A spray drone's lance is a stainless tube of 14 mm with a 1.5 mm wall, over a metre long. This part joins its rear end to the tilting shaft that carries it, and lets water through at 15 L/min and 280 bar. The shaft is of stainless 304 and has a flat face with a port: a plain bore of 14.2 mm for 2.5 mm, its mouth bevelled to 15.2 mm, then M14 x 1.5 to a depth of 10.5 mm. With the jet straight ahead, the lance bends the joint with up to 10 N m. The nozzle sits on an upright pivot 1.09 m from the joint, and no stops limit how far it turns sideways; square to the lance, its recoil of 59 N bends the joint with 64 N m. The lance is unscrewed for every trip in the van, so the joint must seal again each time without sealant. Build 150 a year, for wet outdoor use.

Frequent removal calls for a spanner grip and a seal that needs no care. I turn the part from 17 mm hexagon bar. Its M14 x 1.5 stud is 9 mm long, with a relief of 11.8 mm for an O-ring of 1.5 mm cord. The ring seals in the port's plain bore while the hexagon seats on the flat face. Stud and shaft are both 304, and such threads gall and seize when they are screwed together often, so the stud needs a smear of anti-seize paste each time the lance goes on.

The tube slips into a socket of 14.08 mm, 12 mm deep, and is welded round the mouth. Stainless 304 matches the tube and welds to it readily. At the flats the socket's wall is 1.46 mm, close to the tube's 1.5 mm, so both heat alike. Water passes through a 6 mm bore.

The relief takes pull and bending together. Pressure on the seal pulls with 4,400 N over 81 mm², or 55 MPa. Bending adds 10,000 / 150 mm³ = 67 MPa. The sum, 122 MPa, is about 60% of the yield. The socket is loaded harder: the weld closes only its mouth, so water fills the gap round the tube, and the wall at the flats bears a hoop stress of 28 x 7.04 / 1.46 = 135 MPa, about 66%.

All this holds with the jet straight ahead. With the nozzle square to the lance, bending alone puts 64,000 / 150 = 427 MPa on the relief, twice the yield of 205 MPa, and the joint fails. So I ask the designer of the nozzle's pivot for stops at 10° to either side of straight ahead, and this joint relies on them. At the stops the recoil adds 11 N m sideways, which makes 15 N m together with the 10 N m, and the relief bears 55 + 100 = 155 MPa, about 76% of the yield.

The model, in build123d:

```python
"""Lance end."""

from build123d import *

PORT_L = 9
PORT_RELIEF = 2.5
STUD = [(6, -PORT_L), (7, 1 - PORT_L), (7, -PORT_RELIEF), (5.9, -PORT_RELIEF), (5.9, 0)]
LANCE_END_HEX, LANCE_END_L, LANCE_END_SEAT = 17, 16, 4
LANCE_END_OUT = [*STUD, (8.3, 0), (10, 1), (10, LANCE_END_L - 2), (8.3, LANCE_END_L)]
LANCE_END_IN = [(3, -PORT_L), (3, LANCE_END_SEAT), (7.04, LANCE_END_SEAT), (7.04, LANCE_END_L)]


def outline(points, plane=Plane.XY, r=0):
    with BuildSketch(plane) as sketch:
        with BuildLine():
            Polyline(*points, close=True)
        make_face()
        if r:
            fillet(sketch.vertices(), r)
    return sketch.sketch


def half_section(outside, inside=None, axis="Z"):
    """The face between two profiles of (radius, place along the axis), to be revolved."""
    points = [*outside, *(inside or [(0, outside[0][1]), (0, outside[-1][1])])[::-1]]
    plane = {"X": Plane.YX, "Y": Plane.XY, "Z": Plane.XZ}[axis]
    return outline([p for p, q in zip(points, points[1:] + points[:1]) if p != q], plane)


flats = LANCE_END_HEX
outside = LANCE_END_OUT
inside = LANCE_END_IN

with BuildPart() as part:
    with BuildSketch():
        RegularPolygon(flats / 2, 6, major_radius=False)
    extrude(amount=60, both=True)
    revolve(half_section(outside, inside), Axis.Z, mode=Mode.INTERSECT)

result = part.part
```
